At each front corner of a mower's frame a caster arm leaves the cross beam, and a sensor stand has to be mounted above that joint.

Datum: beam centreline at the arm's root, on the common top face; x forward, y outward, left side.

- Beam: x −40 to 40, ending at y 40.
- Arm: 50 mm wide, from (40, 0) outward at 53° to x. Wheel shocks of 3 kN act up to 390 mm out along it.
- Sensor stand: two welded feet, each 4 mm thick and 104 mm long, at 54° to x. Their outer faces run from (−40, 64) to (21, 148) and from (81, −24) to (142, 60). With its guard it weighs about 5 kg.
- Everything is welded, then powder coated. Outdoor use.
- The right corner is the mirror image.
- 40 a year in total.

One flat plate can do two jobs here: give the stand's feet something to stand on, and tie the arm to the beam across their corner. I cut it by laser from 5 mm S235.

Its outline follows the neighbours. The two long slanting edges run nearly parallel to the feet and 3 to 8 mm outside them, which leaves a ledge for the fillet welds. Toward the machine's middle the plate reaches 90 mm along the beam. Its end there is 68 mm wide, 6 mm inside each of the beam's edges, so that it can be welded down as well. That length lets it work as a gusset when the wheel pushes the arm back.

The corners are rounded by 8 to 12 mm, so no sharp point stands out beyond the beam. The plate has no bends or countersinks, so the same piece turned over serves the right corner.

CAD program (FreeCAD, mm):

```python
"""Corner plate."""

import math
import FreeCAD as App
import Part
from FreeCAD import Vector

CORNER_T = 5


def outline(points):
    """A face on the XY plane through corners (x, y, radius)."""
    corners, edges, ends = [Vector(x, y, 0) for x, y, r in points], [], []
    for k, p in enumerate(corners):
        r = points[k][2]
        a = (corners[k - 1] - p).normalize()
        b = (corners[(k + 1) % len(corners)] - p).normalize()
        half = a.getAngle(b) / 2
        middle = (a + b).normalize()
        ends.append((p + a * (r / math.tan(half)), p + middle * (r / math.sin(half) - r), p + b * (r / math.tan(half))))
    for k, end in enumerate(ends):
        edges.append(Part.Arc(*end).toShape())
        edges.append(Part.LineSegment(end[2], ends[(k + 1) % len(ends)][0]).toShape())
    return Part.Face(Part.Wire(edges))


plate = outline([(-34, -90, 8), (-48, 66, 10), (26, 162, 12), (156, 68, 12), (34, -90, 8)])

result = plate.extrude(Vector(0, 0, CORNER_T))
Part.show(result)
```
